- Two a year, one for each driven wheel of a balancing robot.
- Job: centre a bought plastic wheel on its axle and pass 15 N m at peak, in both directions, with constant small reversals.
- Datum: the end face of a 26 mm spacer on the axle, against which the part is clamped.
- Axle: 20 mm diameter, ending 25 mm from the datum, with an M8 thread in its end and a 23 mm washer.
- Key: 6 mm wide, its top 12.5 mm from the axis, lying from 4 to 22 mm.
- Wheel: 34 mm bore; flat face of 76 mm diameter at 6 mm from the datum; five M5 threads on a 54 mm circle.
- Wheel load: 220 N, three times that in shocks; sideways, 220 N at the tyre's foot, 156 mm from the axis.

Reversing torque and true running govern this piece. I turn it from 6061 bar, with the bore and the wheel's pilot cut in one chucking so that they share an axis.

The 20 mm bore gets a broached keyway, 6 mm wide and 12.8 mm from the axis, which clears the key's top by 0.3 mm. At 15 N m the key pushes with about 1,400 N on some 12 x 3 mm: 38 MPa, which 6061 bears easily.

A 33.9 mm pilot centres the wheel. The 6 mm flange puts the wheel's face where it belongs, and at 68 mm diameter has room for five 5.5 mm holes on the 54 mm circle. Flange and screws also hold the wheel against the side push, 220 N x 0.156 m = 34 N m.

The hub is 26 mm long, 1 mm more than the axle, so the end washer presses on the hub and not on the axle.

The model, in CadQuery:

```python
"""Wheel hub."""

import cadquery as cq

CLEAR = {2: 2.2, 2.5: 2.9, 3: 3.4, 4: 4.5, 5: 5.5, 6: 6.6, 8: 9}
FLANGE_T = 6
AXLE_D = 20
HUB_L = 26
HUB_D = 34
HUB_PCD = 54
KEY = 6


def turned(corners):
    """A revolve about z through corners (z, diameter)."""
    half = cq.Workplane("XZ").polyline([(d / 2, z) for z, d in corners]).close()
    return half.revolve(360, (0, 0), (0, 1))


HUB_OUT = [(0, 68), (FLANGE_T, 68), (FLANGE_T, HUB_D - 0.1), (HUB_L - 1, HUB_D - 0.1), (HUB_L, HUB_D - 2.1)]
HUB_IN, HUB_KEYWAY = [(0, AXLE_D + 1), (0.5, AXLE_D), (HUB_L, AXLE_D)], AXLE_D / 2 + 2.8  # DIN 6885

keyway = cq.Workplane("XY").box(HUB_KEYWAY, KEY, HUB_L, centered=(False, True, False))
wheel_hub_holes = (
    cq.Workplane("XY")
    .polarArray(HUB_PCD / 2, 0, 360, 5)
    .circle(CLEAR[5] / 2)
    .extrude(FLANGE_T)
)

hub = turned(HUB_OUT + HUB_IN[::-1]).cut(keyway).cut(wheel_hub_holes)

result = hub
```
